The body of a water-cooled router spindle holds the stator and both bearing carriers in line, and takes away about 400 W with 2 l/min of inhibited water, tested at 5 bar. From its front face, it receives the front carrier's 77.95 mm spigot to 28 mm, with O-rings and a water groove at 11 mm, an 80 mm stator core from 50 to 140 mm, and the rear carrier's 79.98 mm spigot from 165 mm to the flange at 178 mm. Outside sits a sleeve of 101 mm bore, six M5 screws enter each end on circles of 89 mm in front and 91 mm behind, an M4 screw locks the rear carrier at 173 mm, 57° from the top, water comes and goes through the rear flange 45.5 mm above and below the axis, and 1,500 a year are needed at 3 kg or less.

Both water connections are at the rear, so the water first runs forward through a 4 mm gun-drilled hole, 170 mm deep, and round the front spigot. It returns through six ring channels, 18 mm wide and 1.5 mm deep under the sleeve; flats above and below in turn make it go round each one. The hole leaves 1.5 mm of metal under the channels. Aluminium 6061-T6 keeps the weight down: about 480 cm³ makes 1.3 kg, where steel would be 3.8 kg. Both bores and the outside are turned in one chucking, which keeps the bearing carriers in line. A 1 mm step at 50 mm stops the stator. Behind it, one 79.95 mm bore grips the core by 0.05 mm and the rear spigot by 0.03 mm. The front bore widens at its mouth and at the water ports, so the O-rings pass uncut. A 103.2 mm front collar stops the sleeve.

The part in build123d (millimetres):

```python
"""Body: z runs rearward from its front face, +x is the top, and angles run from there counterclockwise, seen from behind."""

from math import radians, tan
from build123d import *

EDGE = 0.5
SMALL_EDGE = 0.3
RELIEF_DEPTH = 0.5
SEAL_LEAD_L, SEAL_LEAD, SEAL_RAMP_L = 2, 0.7, 1.5  # lead-ins for O-rings
SLEEVE_SHRINK = 0.04
STATOR_SHRINK = 0.05
PITCH = {3: 0.5, 4: 0.7, 5: 0.8, 8: 1.25}
CORE = {3: 2.5, 4: 3.3, 5: 4.2, 8: 6.8}
TAP_ROOM, DRILL_POINT, STEEP_POINT = 3, 140, 118  # pitches drilled under a thread; degrees
JACKET_D, JACKET_L = 105, 184
CAP_X = 30.5
CAP_L = 15.5
NOSE_L = 37
FLANGE_L = 11
HOUSING_X = CAP_X + CAP_L
SPIGOT_Z = NOSE_L + FLANGE_L
BODY_X = HOUSING_X + SPIGOT_Z
CORE_X = 144
STATOR_D = 80
STATOR_LEAD, STATOR_LEAD_L, HONE_RELIEF_W = 0.4, 1.5, 5
CORE_Z = CORE_X - BODY_X
SEAT_FLANGE_L = 6
BODY_L = JACKET_L - SEAT_FLANGE_L
SLEEVE_BORE = 101
SPIGOT_D = 78
STOP_D = 103.2
STOP_L = 1.5
CHANNELS, CHANNEL_D, CHANNEL_W, CHANNEL_Z, CHANNEL_PITCH = 6, 98, 18, 18, 24
WATER_D = 4
WATER_RING_Z = 11
WATER_RING_W = 5
OUTLET_Z = 150
SEAL_GROOVE_W = 2.7
SLEEVE_SEALS_Z = (5.5, 162)
PORT_SEAL_SEAT = (7.6, 1.15)
BODY_D, STATOR_SEAT_D = SLEEVE_BORE + SLEEVE_SHRINK, STATOR_D - STATOR_SHRINK
INLET_L, OUTLET_L = [BODY_L - z + WATER_RING_W / 2 + EDGE for z in (WATER_RING_Z, OUTLET_Z)]
PORT_RECESS = [(SPIGOT_D + 2 * depth, WATER_RING_Z + side * (WATER_RING_W / 2 + ramp))
               for side, depth, ramp in ((-1, 0, SEAL_RAMP_L), (-1, SEAL_LEAD, 0), (1, SEAL_LEAD, 0), (1, 0, SEAL_RAMP_L))]
CROSSINGS = [(-1, WATER_RING_Z - WATER_RING_W / 2, CHANNEL_Z)] + [
    ((-1) ** i, CHANNEL_Z + i * CHANNEL_PITCH + CHANNEL_W, CHANNEL_Z + (i + 1) * CHANNEL_PITCH) for i in range(CHANNELS - 1)]
FLANGE_CIRCLE = (89, 6, 30)
BODY_SCREW = 5
BODY_TAP = 12.5
REAR_CIRCLE = (91, 6, 30)
WATER_CIRCLE = (REAR_CIRCLE[0], 2, 0)
SET_SCREW = 4
SET_Z = 173
SET_ANGLE = 57
SET_SCREW_L = 16


def section(*corners):
    """Half section to revolve, through (diameter, z) corners."""
    with BuildSketch(Plane.XZ) as half:
        with BuildLine():
            Polyline([(d / 2, z) for d, z in corners], close=True)
        make_face()
    return half.sketch


def to_axis(*corners):
    return section((0, corners[0][1]), *corners, (0, corners[-1][1]))


def stepped(start, *steps):
    """Half section of a row of cylinders, each given as (diameter, z of its end)."""
    starts = [start] + [z for _, z in steps]
    return to_axis(*[corner for (d, end), z in zip(steps, starts) for corner in ((d, z), (d, end))])


def band(bore, d, z, width):
    return section((bore, z), (d, z), (d, z + width), (bore, z + width))


def rims(piece, *circles):
    """The circular edges at each (diameter, z)."""
    return [e for e in piece.edges().filter_by(GeomType.CIRCLE)
            if any(abs(2 * e.radius - d) < 0.1 and abs(e.arc_center.Z - z) < 0.01 for d, z in circles)]


def circle(pcd, count, start=0):
    return PolarLocations(pcd / 2, count, start)


def front(z=0):
    """A face that looks toward the nose."""
    return Location((0, 0, z), (180, 0, 0))


def radial(r, z, angle=0):
    """A face that looks away from the axis."""
    return Rot(Z=angle) * Location((r, 0, z), (0, 90, 0))


def on_front(pattern, z=0):
    return [place * front(z) for place in circle(*pattern)]


def on_back(pattern, z):
    return [place * Pos(Z=z) for place in circle(*pattern)]


def drill(places, d, depth, thread=None, thread_l=0, point=DRILL_POINT):
    """Blind holes with the drill's point, tapped at the mouth if a thread is given."""
    mouth = [(thread, 0), (thread, -thread_l), (d, -thread_l)] if thread else [(d, 0)]
    with BuildPart() as tool:
        revolve(section((0, 0), *mouth, (d, -depth), (0, -depth - d / 2 / tan(radians(point / 2)))))
    with Locations(places):
        add(tool.part, mode=Mode.SUBTRACT)


def tap(places, size, depth):
    drill(places, CORE[size], depth + TAP_ROOM * PITCH[size], size, depth)


inlet, outlet = on_back(WATER_CIRCLE, BODY_L)
with BuildPart() as body:
    revolve(stepped(0, (STOP_D, STOP_L), (BODY_D, BODY_L)))
    revolve(stepped(0, (SPIGOT_D, CORE_Z), (STATOR_D + 2 * RELIEF_DEPTH, CORE_Z + HONE_RELIEF_W), (STATOR_SEAT_D, BODY_L)), mode=Mode.SUBTRACT)
    chamfer(rims(body, (STOP_D, 0), (BODY_D, BODY_L)), SMALL_EDGE)
    revolve(to_axis((STATOR_SEAT_D, BODY_L - STATOR_LEAD_L), (STATOR_SEAT_D + 2 * STATOR_LEAD, BODY_L)), mode=Mode.SUBTRACT)
    revolve(to_axis((SPIGOT_D + 2 * SEAL_LEAD, 0), (SPIGOT_D, SEAL_LEAD_L)), mode=Mode.SUBTRACT)
    revolve(to_axis(*PORT_RECESS), mode=Mode.SUBTRACT)
    for i in range(CHANNELS):
        revolve(band(CHANNEL_D, JACKET_D, CHANNEL_Z + i * CHANNEL_PITCH, CHANNEL_W), mode=Mode.SUBTRACT)
    for z in SLEEVE_SEALS_Z:
        revolve(band(CHANNEL_D, JACKET_D, z - SEAL_GROOVE_W / 2, SEAL_GROOVE_W), mode=Mode.SUBTRACT)
    for side, start, end in CROSSINGS:
        with Locations((side * CHANNEL_D, 0, (start + end) / 2)):
            Box(CHANNEL_D, CHANNEL_D, end - start, mode=Mode.SUBTRACT)
    drill([inlet], WATER_D, INLET_L, point=STEEP_POINT)
    drill([outlet], WATER_D, OUTLET_L)
    with Locations(inlet, outlet):
        Hole(PORT_SEAL_SEAT[0] / 2, PORT_SEAL_SEAT[1])
    with Locations(radial(0, WATER_RING_Z)):  # to and from the water groove in the front carrier's spigot
        Hole(WATER_RING_W / 2)
    drill([radial(CHANNEL_D / 2, OUTLET_Z, 180)], WATER_RING_W, (CHANNEL_D - WATER_CIRCLE[0]) / 2)
    tap(on_front(FLANGE_CIRCLE) + on_back(REAR_CIRCLE, BODY_L), BODY_SCREW, BODY_TAP)
    with Locations(radial(BODY_D / 2, SET_Z, SET_ANGLE)):
        Hole(SET_SCREW / 2, SET_SCREW_L)

result = body.part
```
